This arm joins a drive wheel and a rear castor on a 500 kg rack carrier, and rocks on a pin between them. We need 600 a year.

Measure from the floor under the axle, rearward positive. Axle: height 100, gearbox pilot 60, four M6 screws on a 70 circle at 45°, and a wheel carrier with four M8 on an 86 circle at 0°. Pivot boss: 40 diameter at 160 back, 65 high. Castor pad: 84 long, centred at 300, top at 112; the wheel's contact trails 25 any way round a swivel that stands 21 inboard of the arm's middle. A 25 mm spring stands at −80, on a seat at height 84 held by one central M6 screw, and pushes down with 270 N.

Above the axle a rubber stop ends at height 164; the wheel may rise 10. At 323 a buffer ends at 157, to be met when the wheel has dropped 5. The floor plate's top is at 33, and the arm passes a 17 mm slot.

Worst loads: pin 3.3 kN, wheel 2.0, castor 1.9.

All the interfaces meet one upright plane, so one 12 mm plate of S355 does the job, laser cut with the pilot bored and the threads tapped. It passes the 17 mm slot with 5 to spare, and leaves 3 mm each side of the M6 thread in its edge under the spring.

The top edge sets the travel. It is 154 high at the axle, 10 below the stop, and about 152 at the buffer, 5 below it. The eye has a radius of 30, so its underside clears the floor plate by 2. Its hole is 40.4, for welding in the boss.

The tail is weakest just ahead of the castor pad, where it is 40.6 deep: 1.9 kN × 93 mm / 3,300 mm³ = 54 MPa. With the castor turned inboard, its contact lies 46 off the arm's middle and twists the tail as well: 1.9 kN × 46 mm / 1,600 mm³ = 55 MPa of shear, beside 1.9 kN × 68 mm / 3,300 mm³ = 39 MPa of bending. Together they make 103 MPa, against a yield of 355. A slot of 120 × 30, above the pin and ahead of it, saves 0.3 kg.

The model, in FreeCAD:

```python
"""Rocker, lying flat: x runs rearward, y is the height above the floor, and z the plate's thickness.
The drive wheel's axle is x = 0; the nose ahead of it takes the spring, and the tail the castor."""

import math
import FreeCAD as App
import Part
from FreeCAD import Vector

REDUCER_PILOT = 60
REDUCER_PCD = 70
WHEEL_D = 200
CARRIER_PCD = 86
ROCKER_T = 12
ROCKER_R = 54
ROCKER_EYE = 30
ROCKER_KNEE = 232
ROCKER_TAIL = 152
ROCKER_SLOT_Y = 125
SPRING_D = 25
SPRING_Y = -80
SPRING_THREAD = 12
ROCKER_NOSE = (52, 84)
PIVOT_Y = 160
PIVOT_Z = 65
BOSS_D = 40
BOSS_PLAY = 0.4
CASTOR_Y = 300
CASTOR_H = 100
CASTOR_PLATE = (100, 84, 4)
PAD_T = 12
CLEAR = {3: 3.4, 4: 4.5, 5: 5.5, 6: 6.6, 8: 9}  # clearance holes
PITCH = {3: 0.5, 4: 0.7, 5: 0.8, 6: 1, 8: 1.25}


def sin(angle):
    return math.sin(math.radians(angle))


def cos(angle):
    return math.cos(math.radians(angle))


def at_angles(radius, angles, centre=(0, 0)):
    return [(centre[0] + radius * cos(a), centre[1] + radius * sin(a)) for a in angles]


def bolt_circle(pcd, count, start=0, centre=(0, 0)):
    return at_angles(pcd / 2, [start + k * 360 / count for k in range(count)], centre)


AXLE_Z = WHEEL_D / 2
ROCKER_TOP, PAD_TOP = AXLE_Z + ROCKER_R, CASTOR_H + PAD_T


def holes(d, points=((0, 0),)):
    return [Part.makeCylinder(d / 2, ROCKER_T + 2, Vector(x, y, -1)) for x, y in points]


def blind_threads(thread, origin, direction, depth):
    """Tapped from the origin along the direction; the core hole runs three pitches further."""
    core = round(thread - PITCH[thread] + 0.01, 1)
    return [
        Part.makeCylinder(thread / 2, depth, origin, direction),
        Part.makeCylinder(core / 2, depth + 3 * PITCH[thread], origin, direction),
    ]


def extruded(wire):
    return Part.Face(wire).extrude(Vector(0, 0, ROCKER_T))


def eye_outline(centre, radius, *corners):
    """An outline that runs round an eye and through the corners, anticlockwise, with tangent flanks."""
    middle, ends = Vector(*centre), []
    for corner, way in ((corners[-1], 1), (corners[0], -1)):
        reach = Vector(*corner) - middle
        turn = App.Rotation(Vector(0, 0, 1), way * math.degrees(math.acos(radius / reach.Length)))
        ends.append(middle + turn.multVec(reach) * (radius / reach.Length))
    halfway = middle + ((ends[0] + ends[1]) * 0.5 - middle).normalize() * radius
    flanks = Part.makePolygon([ends[1]] + [Vector(*c) for c in corners] + [ends[0]])
    return Part.Wire(flanks.Edges + [Part.Arc(ends[0], halfway, ends[1]).toShape()])


def slot_outline(centre, length, width):
    x, y = centre
    r, half = width / 2, (length - width) / 2
    a, b = Vector(x - half, y - r), Vector(x + half, y - r)
    c, d = Vector(x + half, y + r), Vector(x - half, y + r)
    return Part.Wire([
        Part.LineSegment(a, b).toShape(),
        Part.Arc(b, Vector(x + length / 2, y), c).toShape(),
        Part.LineSegment(c, d).toShape(),
        Part.Arc(d, Vector(x - length / 2, y), a).toShape(),
    ])


end, tip, (bottom, top) = CASTOR_Y + CASTOR_PLATE[1] / 2 - 8, SPRING_Y - SPRING_D / 2, ROCKER_NOSE

body = extruded(eye_outline((PIVOT_Y, PIVOT_Z), ROCKER_EYE, (ROCKER_KNEE, PAD_TOP), (end, PAD_TOP), (end, ROCKER_TAIL), (0, ROCKER_TOP), (0, AXLE_Z - ROCKER_R)))
hub = Part.makeCylinder(ROCKER_R, ROCKER_T, Vector(0, AXLE_Z, 0))
nose = extruded(Part.makePolygon([
    Vector(tip, top),
    Vector(tip, bottom),
    Vector(0, AXLE_Z - ROCKER_R),
    Vector(0, top),
    Vector(tip, top),
]))
rocker = body.multiFuse([hub, nose]).removeSplitter()

# round the tail's upper corner and the nose's lower one
rounded = [Vector(end, ROCKER_TAIL, ROCKER_T / 2), Vector(tip, bottom, ROCKER_T / 2)]
rocker = rocker.makeFillet(10, [e for e in rocker.Edges if any((e.CenterOfMass - p).Length < 0.01 for p in rounded)])

rocker = rocker.cut(extruded(slot_outline((ROCKER_SLOT_Y, ROCKER_TOP - 36), 120, 30)))
rocker = rocker.cut(
    holes(REDUCER_PILOT, [(0, AXLE_Z)])
    + holes(CLEAR[6], bolt_circle(REDUCER_PCD, 4, 45, (0, AXLE_Z)))
    + holes(8, bolt_circle(CARRIER_PCD, 4, 0, (0, AXLE_Z)))
    + holes(BOSS_D + BOSS_PLAY, [(PIVOT_Y, PIVOT_Z)])
)
for tool in blind_threads(6, Vector(SPRING_Y, top, ROCKER_T / 2), Vector(0, -1, 0), SPRING_THREAD):
    rocker = rocker.cut(tool)

result = rocker
Part.show(result)
```
